Please design the inlet half of a 40 mm fan: duct, motor mount and lead outlet. Datum: fan axis and joint with the outlet half; heights run toward the inlet.

- Outside: 40 square, sliding in 40.6 guides. Corner holes 32 apart pass M3 screws and a 3 mm rod.
- Impeller: radius 18.5 from 8.5 to 27, hub to 28.5.
- Motor: 8 mm tube from 1 to 5.5, with a 10.5 shoulder at 5.5; driver 21 across from 6 up.
- Outlet half, seen from the inlet: three struts 120° apart, one 5.6 wide at 28° right of straight down, the others 1.6. Its joint face has a gap 4 deep on each side, 7.5 to 13 anticlockwise of the middle, and a 1 mm pip, 0.8 high, at 17.2.
- Connector: two 1.7 pegs, 2 long, 18.1 either side and 13.2 below the axis.

Eight leads leave by the lower corner nearest the wide strut. Warm air, UL 94 V-0.

The blade gap and the motor's alignment both depend on this piece, so it is one moulding in PBT-GF30 V0, 30 long.

The bore starts at radius 18.85 and opens by 0.6° to release the core, which gives a tip gap of 0.44 to 0.63. A bell mouth widens the last 1.5 mm in the corners. The duct's wall is about 1.5 in the corners and thins to 0.8 at the middle of each side, where the 40 mm square cuts it. Pockets behind the corner flanges avoid thick lumps and need four slides.

Three struts, 5.5 deep, stand exactly behind those of the other half, so air meets one set of vanes. The wide one is grooved 2.8 for the leads, which pass on through windows in the flanges. The motor's tube glues into an 8.16 bore and stops on its shoulder.

Four dogs, 5.1 wide and 4 long, fill the other half's gaps with about 0.2 play and stop the halves turning. Reliefs beside them clear its pips. Two 1.9 holes take the connector's pegs.

The part in CadQuery (millimetres):

```python
"""Intake frame."""

from math import radians, tan
import cadquery as cq

FAN, CORNER_R, HOLE_PITCH, HOLE_D = 40, 3.5, 32, 3.5
INTAKE_L = 30
END_FLANGE = 5
JOINT_FLANGE = 4
DUCT_R, FLAT_W = 20.5, 15
DOG_TO, DOG_PLAY = 13, 0.2  # from the middle of a side to the lug on its left
RELIEF = (5.5, 1.3, 1)
LEAD_WINDOW = [(9, -20.5), (10.2, -20.5), (10.2, -19.1), (13.3, -19.1), (13.3, -15.6), (9, -18.4)]
DRAFT = 0.6
BORE_R, BELL_R, BELL_H = 18.85, 19.6, 2.5
CORE_D, CORE_AT = 2, (12.3, 17.7)
PEG_D = 1.7
PEG_PLAY = 0.2
PEGS = [(-18.1, -13.2), (18.1, -13.2)]
SEAT_H, SEAT_WALL, SEAT_FILLET, STRUT_W = 5.5, 1.4, 0.7, 1.6
GROOVE_W, LEAD_ANGLE, LEAD_HOLE_D, LEAD_HOLE_R = 2.8, 28, 3.2, 7.8
TUBE_D = 8
HUB_R = 11.6
BOND = 0.08
CORES = [(i * x, j * y) for x, y in (CORE_AT, CORE_AT[::-1]) for i in (1, -1) for j in (1, -1)]
BOTTOM = (True, True, False)


def slope(angle):
    return tan(radians(angle))


def turned(body, angle):
    return body.rotate((0, 0, 0), (0, 0, 1), angle)


def drafted(points, z, height):
    """A prism on z that narrows away from its outline."""
    return cq.Workplane("XY", origin=(0, 0, z)).polyline(points).close().extrude(height, taper=DRAFT)


def frame_blank(length):
    """The outside of a frame, with its joint face on z = 0: two flanges, four flats and the round duct between."""
    lean = 10 * slope(1)
    pocket = (
        cq.Workplane("XZ")
        .polyline([
            (DUCT_R, JOINT_FLANGE),
            (DUCT_R + 10, JOINT_FLANGE - lean),
            (DUCT_R + 10, length - END_FLANGE + lean),
            (DUCT_R, length - END_FLANGE),
        ])
        .close()
        .revolve(360, (0, 0, 0), (0, 1, 0))
        .edges(cq.selectors.RadiusNthSelector(0)).edges(">Z").fillet(0.4)
        .cut(cq.Workplane().box(2 * FAN, FLAT_W, length, centered=BOTTOM))
        .cut(cq.Workplane().box(FLAT_W, 2 * FAN, length, centered=BOTTOM))
    )
    return cq.Workplane().rect(FAN, FAN).extrude(length).edges("|Z").fillet(CORNER_R).cut(pocket)


def frame(length):
    """A duct with three struts and the motor's seat."""
    lead_way = LEAD_ANGLE - 90  # the direction of the strut that carries the leads

    # bell mouth, in the corners only
    bell = (
        cq.Workplane(obj=cq.Solid.makeCone(BORE_R, BELL_R, BELL_H))
        .intersect(cq.Workplane().box(FAN - 1.6, FAN - 1.6, BELL_H, centered=BOTTOM))
        .translate((0, 0, length - BELL_H))
    )

    # seat and struts, rounded into each other and into the duct
    windows = cq.Sketch().circle(BORE_R + 0.02).circle(HUB_R, mode="s")
    strut_l = BORE_R + 0.1
    for turn, width in ((0, GROOVE_W + 2 * SEAT_WALL), (120, STRUT_W), (240, STRUT_W)):
        place = cq.Location((0, 0, 0), (0, 0, 1), turn) * cq.Location((strut_l / 2, 0, 0))
        windows = windows.push([place]).rect(strut_l, width, mode="s").reset()
    windows = windows.vertices().fillet(SEAT_FILLET).reset()
    openings = cq.Workplane().placeSketch(windows).extrude(SEAT_H, taper=-1)
    spider = cq.Workplane().circle(BORE_R + 0.4).extrude(SEAT_H).cut(turned(openings, lead_way))

    # the leads of both motors leave through the joint flange
    notch = (
        cq.Workplane()
        .placeSketch(cq.Sketch().trapezoid(GROOVE_W + 0.1, 6.2, 89))
        .extrude(SEAT_H - SEAT_WALL)
        .translate((FLAT_W / 2 + GROOVE_W / 2 + 0.1, -BORE_R, 0))
    )

    # the seat is cored round the tube's boss, and a groove takes the leads
    groove_l = BORE_R - 0.3
    plan = (
        cq.Sketch()
        .circle(HUB_R - SEAT_WALL)
        .push([(groove_l / 2, 0)]).rect(groove_l, GROOVE_W)
        .reset().clean()
        .vertices().fillet(1).reset()
    )
    hollow = (
        cq.Workplane()
        .placeSketch(plan)
        .extrude(SEAT_H - SEAT_WALL, taper=1)
        .cut(cq.Solid.makeCone(TUBE_D / 2 + SEAT_WALL, TUBE_D / 2 + SEAT_WALL + 0.1, SEAT_H))
        .faces(">Z").edges().fillet(SEAT_FILLET)
    )

    tube = cq.Workplane().circle(TUBE_D / 2 + BOND).extrude(SEAT_H)
    lead_hole = cq.Workplane().moveTo(LEAD_HOLE_R, 0).circle(LEAD_HOLE_D / 2).extrude(SEAT_H)
    screws = cq.Workplane().rarray(HOLE_PITCH, HOLE_PITCH, 2, 2).circle(HOLE_D / 2).extrude(length)
    cores = (
        cq.Workplane("XY", origin=(0, 0, length))
        .pushPoints([(x, y) for x, y in CORES if (x, -y) != CORE_AT and (-y, abs(x)) != CORE_AT])
        .circle(CORE_D / 2)
        .extrude(-(END_FLANGE - SEAT_WALL))
    )

    return (
        frame_blank(length)
        .cut(cq.Solid.makeCone(BORE_R, BORE_R + length * slope(DRAFT), length))
        .cut(bell)
        .union(spider)
        .cut(notch)
        .cut(turned(hollow, lead_way))
        .cut(tube)
        .cut(turned(lead_hole, lead_way))
        .cut(screws)
        .cut(cores)
    )


part = frame(INTAKE_L)

# the window for the leads: a narrow slot that runs into a wider opening
lead_opening = [(LEAD_WINDOW[0][0], LEAD_WINDOW[2][1]), *LEAD_WINDOW[3:]]
slot_end = LEAD_WINDOW[2][1] + 0.5
lead_slot = [*LEAD_WINDOW[:2], (LEAD_WINDOW[1][0], slot_end), (LEAD_WINDOW[0][0], slot_end)]
part = part.cut(drafted(lead_opening, INTAKE_L, -END_FLANGE)).cut(drafted(lead_slot, INTAKE_L, -END_FLANGE))

dog_r = DUCT_R + DOG_PLAY / 2
dog = drafted(
    [
        (0.2 - DOG_TO + DOG_PLAY / 2, 15),
        (-FLAT_W / 2 - DOG_PLAY, 15),
        (-FLAT_W / 2 - DOG_PLAY, FAN / 2),
        (DOG_PLAY - DOG_TO, FAN / 2),
    ],
    0,
    -JOINT_FLANGE,
).cut(cq.Solid.makeCone(dog_r, dog_r + JOINT_FLANGE * slope(DRAFT), JOINT_FLANGE, cq.Vector(0, 0, 0), cq.Vector(0, 0, -1)))

# a relief beside each dog
relief = (
    cq.Workplane()
    .box(*RELIEF, centered=False)
    .translate((-DOG_TO - RELIEF[0], FAN / 2 - RELIEF[1], 0))
)
for angle in (0, 90, 180, 270):
    part = part.union(turned(dog, angle)).cut(turned(relief, angle))

# the eight leads turn rearward behind the lip of the joint flange
part = part.cut(drafted(lead_opening, -JOINT_FLANGE, JOINT_FLANGE + SEAT_H - SEAT_WALL))

pegs = (
    cq.Workplane("XY", origin=(0, 0, INTAKE_L))
    .pushPoints(PEGS)
    .circle((PEG_D + PEG_PLAY) / 2)
    .extrude(-(END_FLANGE - SEAT_WALL))
)

result = part.cut(pegs)
```
